A walking toy vehicle's chassis is stacked and joined from one repeated frame on an 8 mm grid; 180,000 are needed a year. From the frame's centre, upright pins stand at x = ±16, y = ±8 and ±24 mm. Level pins or 4.7 mm cross axles pass the sides at x = ±16 (y = -16, 0, 16) and at y = ±24 (x = -8, 0, 8). The pins are 4.95 mm across and grip in a 4.9 mm hole. Their collars need a counterbore of 6.2 x 0.8 mm, and their 5.5 mm barbs need the same room at the far end of a wall 7.8 mm thick. An axle along y carries bushes and a joiner, 7.4 mm across, out to y = ±19.9, and they turn inside the frame. Other elements lie 8 mm above and below. A hand may press on the chassis with 20 N, indoors.

The holes fix two pairs of sides, 32 and 48 mm apart, and the turning bushes need the middle open. So it is a rectangular ring of 39.8 x 55.8 mm, 7.8 mm thick, which leaves 0.2 mm to the next layer.

I mould it in ABS, which is stiff and keeps its size well enough for a pin's grip. The mould's halves form the window and the eight upright holes. The twelve level holes point four ways, so four side cores form them. The sides are 7.8 mm wide and leave about 1.45 mm of plastic on each side of a hole.

A level pin's barb comes out in the window, where a full wall would hold it back. Each of those holes therefore opens into a recess 6.2 mm wide and 0.8 mm deep in the inner face, drawn with the window. The window is 40.2 mm long, so the bushes clear it by 0.2 mm at each end.

The model, in CadQuery:

```python
"""Frame. Open frame, 5 x 7."""

from math import radians, tan
import cadquery as cq

U = 8  # hole grid
THICK = 7.8  # an element along its holes
HOLE = 4.89  # pin hole: its mean size, since it has draft
CBORE, CBORE_DEEP = 6.2, 0.8
DRAFT = 0.6
FRAME_X, FRAME_Y = 2 * U, 3 * U  # from a frame's middle to its sides' holes


def turned(*points):
    """A solid of revolution about z, from (r, z) corners."""
    return cq.Workplane("XZ").polyline(points).close().revolve(360, (0, 0, 0), (0, 1, 0)).val()


def both_ways(*points):
    """The (r, z) corners of the upper half, and their mirror image."""
    return [*points, *[(r, -z) for r, z in reversed(points) if z]]


def pin_hole(long=THICK):
    """The kit's pin hole, narrowest where its two cores meet, with a counterbore at each end."""
    floor = long / 2 - CBORE_DEEP
    spread = floor / 2 * tan(radians(DRAFT))
    return turned(*both_ways((HOLE / 2 - spread, 0), (HOLE / 2 + spread, floor), (CBORE / 2, floor), (CBORE / 2 + 0.03, long / 2 + 1), (0, long / 2 + 1)))


def side_holes():
    """Where a frame's level holes pass its four sides; each place's z points out of the frame."""
    return [*[cq.Location((s * FRAME_X, y, 0), (0, s * 90, 0)) for s in (1, -1) for y in (-2 * U, 0, 2 * U)],
            *[cq.Location((x, s * FRAME_Y, 0), (-s * 90, 0, 0)) for s in (1, -1) for x in (-U, 0, U)]]


def opening(x, y, width, length):
    """A rectangular opening through the frame, narrowest at mid-height."""
    spread = 2 * THICK * tan(radians(DRAFT))
    return (
        cq.Workplane("XY", origin=(x, y, -THICK))
        .rect(width + spread, length + spread)
        .workplane(offset=THICK)
        .rect(width, length)
        .workplane(offset=THICK)
        .rect(width + spread, length + spread)
        .loft(ruled=True)
    )


floor = THICK / 2 - CBORE_DEEP
outline = cq.Sketch().rect(2 * FRAME_X + THICK, 2 * FRAME_Y + THICK).vertices().fillet(THICK / 2)
frame = (
    cq.Workplane("XY")
    .placeSketch(outline)
    .extrude(THICK / 2, taper=DRAFT)
    .mirror("XY", union=True)
)

inside = opening(0, 0, 2 * FRAME_X - THICK, 2 * FRAME_Y - THICK)
for place in side_holes():  # room for the pins' barbs
    x, y, _ = (place * cq.Location((0, 0, -THICK / 2))).toTuple()[0]
    size = (2 * CBORE_DEEP, CBORE) if abs(place.toTuple()[0][0]) > U + 1 else (CBORE, 2 * CBORE_DEEP)
    inside = inside.union(opening(x, y, *size))
frame = frame.cut(inside)

pin = pin_hole()
frame = frame.cut(
    cq.Workplane("XY").rarray(2 * FRAME_X, 2 * U, 2, 4).eachpoint(lambda place: pin.moved(place))
)

side_hole = turned((0, -THICK / 2), (HOLE / 2, -THICK / 2), (HOLE / 2, floor), (CBORE / 2, floor), (CBORE / 2, THICK), (0, THICK))
for place in side_holes():
    frame = frame.cut(cq.Workplane(obj=side_hole.moved(place)))

result = frame
```
